In a crawler track, a ram pushes the idler wheel forward to keep the chain tight. This part passes the push from the ram's head to two cheeks that hold the wheel's axle. Datum: centre of the ram's end face, x forward.

- Ram head: 72 mm diameter, 30 mm thick, with two M12 threads 24 mm deep at 22 mm to either side, level with the centre.
- Cheeks: inner faces 51 mm to either side, 72 mm high where they meet this part, weldable steel.
- Idler: axle at x = 150 mm, held by an M16 bolt through a 17.5 mm hole in each cheek. Its flange has a radius of 130 mm and is 30 mm wide.
- M12 screw heads are 7.5 mm high and must clear the flange.
- Push: up to 42 kN, twice the chain's pull of 21 kN.
- Mud, grit and water.
- 200 a year.

The idler's flange comes within 20 mm of the ram's face. Screw heads take 7.5 of that, which leaves 12.5 mm for the plate. I take 12. With the heads on the plate's plain face, the gap would be 0.5 mm. That is too little: the axle's bolts have 0.75 mm of play in the cheeks' holes, so the wheel can sit that much nearer, and its flange would then foul the screw heads by 0.25 mm. So each screw hole has a flat seat, 24 mm across and milled 2 mm deep on the wheel's side. The gap is 2.5 mm, or 1.75 mm at worst, and the seats stay within the ram head's outline, so the free plate keeps its 12 mm.

The piece is a rectangle of 102 x 72 mm that fits between the cheeks and matches their height, so a weld runs down each end. The thick ram head keeps the middle from bending. At mid-height only 15 mm of plate is free on each side: 21 kN x 15 mm / (72 x 12² / 6) gives 182 N/mm². S355 takes that, while S235 would leave little for shocks.

It is laser-cut, with two 13.5 mm holes for the M12 screws, and the seats are milled before welding. Paint follows after welding.

The part in CadQuery (millimetres):

```python
"""Yoke bridge."""

import cadquery as cq

FRAME_HALF = 75
FRAME_T = 10
FRAME_IN = FRAME_HALF - FRAME_T
YOKE_T = 12
YOKE_BOLTS = [(-22, 0), (22, 0)]
SCREW_SEAT = (24, 2)  # diameter and depth; keeps the screw heads clear of the idler's flange
YOKE_PLAY = 2
CLEAR = {4: 4.5, 6: 6.6, 8: 9, 10: 11, 12: 13.5, 16: 17.5}

IDLER_HALF = FRAME_IN - YOKE_PLAY - YOKE_T

result = (
    cq.Workplane("YZ")
    .rect(2 * IDLER_HALF, 72)
    .extrude(YOKE_T)
    .faces(">X")
    .workplane(origin=(0, 0, 0))
    .pushPoints(YOKE_BOLTS)
    .cboreHole(CLEAR[12], *SCREW_SEAT)  # seats on the wheel's side
)
```
